- One of the two discs that make up a road wheel of a small tracked robot; 3,600 a year.
- Datum: the wheel's axis, mm.
- Track: the disc runs over a row of windows, each 3.2 wide and 6 long, at 9.6 pitch. It rolls on the flat lands between them, which are 2.8 wide and stand 0.4 above the web around the windows. The axis is 18.3 from the lands' surface with the rim resting across a window.
- Bearing: 10 outside diameter, 3 wide, with a flange of 11.2 by 0.6. It must stay fixed in the disc.
- Three M3 posts on a circle of 18 join the disc to its twin. Their screw heads are 5.5 across.
- Load: up to 75 N in the plane of the disc, if one disc takes it all.
- Carpet dust and hard floors, indoors.

The rim rolls on lands 2.8 mm wide, so the disc is 2 mm thick, which leaves 0.4 mm of land on each side. A diameter of 37 mm sinks about 0.2 mm between two lands, which matches the 18.3 mm axle height.

Sheet suits a part this flat. It is cut by laser from stainless 304, which resists the lands' rubbing without a coating, and tumbled so that the edge doesn't scrape the track.

A laser edge is too rough and tapered to hold a bearing, so the centre hole is reamed to 9.99 mm. The bearing is pressed in up to its flange with a light fit, since a tighter one would take up the play of so small a bearing, and retaining compound keeps it fixed.

Three windows lighten the disc. They lie opposite the posts and leave a 3.5 mm rim, 3 mm round the seat, and spokes about 4.5 mm wide at their necks. The post holes are 3.2 mm, so the two discs can be lined up on a mandrel before the screws are tightened.

CAD program (FreeCAD, mm):

```python
"""Wheel disc."""

import math

import FreeCAD as App
import Part
from FreeCAD import Vector

DISC_T = 2
POST_CIRCLE = 18
POSTS = 3
POST_HOLE, SPOKE_EDGE = 3.2, 8
WHEEL_D, WHEEL_RIM_IN, WHEEL_CORNER = 37, 30, 1.8
BEARING_SEAT = 9.99  # the low limit of 10 K7; any tighter would take up so small a bearing's play


def disc_window(rim, corner):
    """One of the three windows of a disc: a segment of the rim's bore, opposite the post at +x."""
    r = rim / 2
    # centre of the upper corner's arc, tangent to the spoke edge and to the rim
    x = -SPOKE_EDGE - corner
    y = math.sqrt((r - corner) ** 2 - x ** 2)
    angle = math.atan2(y, x)
    mid_x = x + corner * math.cos(angle / 2)
    mid_y = y + corner * math.sin(angle / 2)
    rim_x, rim_y = r * math.cos(angle), r * math.sin(angle)

    edges = [
        Part.LineSegment(Vector(-SPOKE_EDGE, -y, 0), Vector(-SPOKE_EDGE, y, 0)),
        Part.Arc(Vector(-SPOKE_EDGE, y, 0), Vector(mid_x, mid_y, 0), Vector(rim_x, rim_y, 0)),
        Part.Arc(Vector(rim_x, rim_y, 0), Vector(-r, 0, 0), Vector(rim_x, -rim_y, 0)),
        Part.Arc(Vector(rim_x, -rim_y, 0), Vector(mid_x, -mid_y, 0), Vector(-SPOKE_EDGE, -y, 0)),
    ]
    return Part.Face(Part.Wire([e.toShape() for e in edges]))


window = disc_window(WHEEL_RIM_IN, WHEEL_CORNER).extrude(Vector(0, 0, DISC_T))
post_hole = Part.makeCylinder(POST_HOLE / 2, DISC_T, Vector(POST_CIRCLE / 2, 0, 0))

disc = Part.makeCylinder(WHEEL_D / 2, DISC_T)
for i in range(POSTS):
    angle = i * 360 / POSTS
    disc = disc.cut(window.rotated(Vector(0, 0, 0), Vector(0, 0, 1), angle))
    disc = disc.cut(post_hole.rotated(Vector(0, 0, 0), Vector(0, 0, 1), angle))
disc = disc.cut(Part.makeCylinder(BEARING_SEAT / 2, DISC_T))  # seat of the MF106ZZ bearing

result = disc
Part.show(result)
```
